Two people carry a 14.2 kg inspection robot with up to 2 kg of payload by one handle on each side of its hull, and either handle must bear the whole load, taken as 180 N upward, if the other person lets go. It stands on a vertical plastic wall, 5 mm thick, at two 5.5 mm holes 136 mm apart on a level line; a 2 mm washer of 18 mm diameter lies outside each hole, and a tool reaches the holes only from inside the hull. Measured from that line, hinge parts begin 34 mm below and the deck's edge lies 64 mm above, gloved fingers must fit behind the grip, everything gets muddy and wet, and 24 are needed a year.

A bent rod gives a smooth grip with no joint to trap mud. I take 8 mm 6061 and bend it annealed, because the tightest bend has an inside radius of 9 mm, where the T4 temper wants about 24 mm and may crack. Then it is solution-treated, quenched, set true, aged to T6 and powder coated. Only 1 mm of straight lies between the two bends at each end, so the bender's clamp must be shaped to grip the first bend.

The feet stand 136 mm apart and are tapped M5 from their ends, so screws come from inside and nothing shows outside. The thread is 12 mm deep in a 16 mm hole. The 13 mm bend leaves 18 mm of straight foot, so the hole stays out of the curve.

The grip lies 31 mm out from the washers, which leaves 29 mm between rod and wall for fingers. It also rises 30 mm above the feet, away from the hinge and still below the deck. Bends of 16 mm leave 104 mm of straight grip.

Two sections count. At the tapped root, with 90 N on each foot, 90 × 31 / 42.6 mm³ = 65 MPa. At the middle of the grip, if the whole pull comes at one point and the feet don't resist twisting, 180 × 136 / 4 / 50.3 mm³ = 122 MPa. That is the highest stress, and about half the 240 MPa yield of T6.

The model, in CadQuery:

```python
"""Handle. Origin midway between the feet, on the washers' outer faces, 2 mm off the wall; y points up, z away from the wall."""

import cadquery as cq

ENDS = (-1, 1)
HANDLE_D = 8
HANDLE_X = 68
HANDLE_OUT = 31
HANDLE_RISE = 30
HANDLE_BENDS = (13, 16)


def bent_path(points, radii):
    """A wire through the points, its square corners rounded to the radii."""
    points = [cq.Vector(*point) for point in points]
    edges = []
    start = points[0]
    for before, corner, after, r in zip(points, points[1:], points[2:], radii):
        a = corner + (before - corner).normalized() * r
        b = corner + (after - corner).normalized() * r
        center = a + b - corner
        middle = center + (corner - center).normalized() * r
        edges += [cq.Edge.makeLine(start, a), cq.Edge.makeThreePointArc(a, middle, b)]
        start = b
    edges.append(cq.Edge.makeLine(start, points[-1]))
    return cq.Wire.assembleEdges(edges)


def tapped(x, d, depth, drilled):
    """Blind thread, up from z = 0 at x, with the tap drill's hole above it."""
    core = d - {3: 0.5, 4: 0.7, 5: 0.8}[d]
    return (
        cq.Workplane("XZ", origin=(x, 0, 0))
        .polyline([
            (0, 0),
            (d / 2, 0),
            (d / 2, depth),
            (core / 2, depth),
            (core / 2, drilled - 0.3 * core),
            (0, drilled),
        ])
        .close()
        .revolve(360, (0, 0), (0, 1))
    )


HANDLE_PATH = [(-HANDLE_X, 0, 0), (-HANDLE_X, 0, HANDLE_OUT), (-HANDLE_X, HANDLE_RISE, HANDLE_OUT), (HANDLE_X, HANDLE_RISE, HANDLE_OUT), (HANDLE_X, 0, HANDLE_OUT), (HANDLE_X, 0, 0)]
HANDLE_TAP, HANDLE_DRILL = 12, 16

path = bent_path(HANDLE_PATH, HANDLE_BENDS + HANDLE_BENDS[::-1])
result = cq.Workplane("XY", origin=HANDLE_PATH[0]).circle(HANDLE_D / 2).sweep(path)
for way in ENDS:
    result = result.cut(tapped(way * HANDLE_X, 5, HANDLE_TAP, HANDLE_DRILL))
```
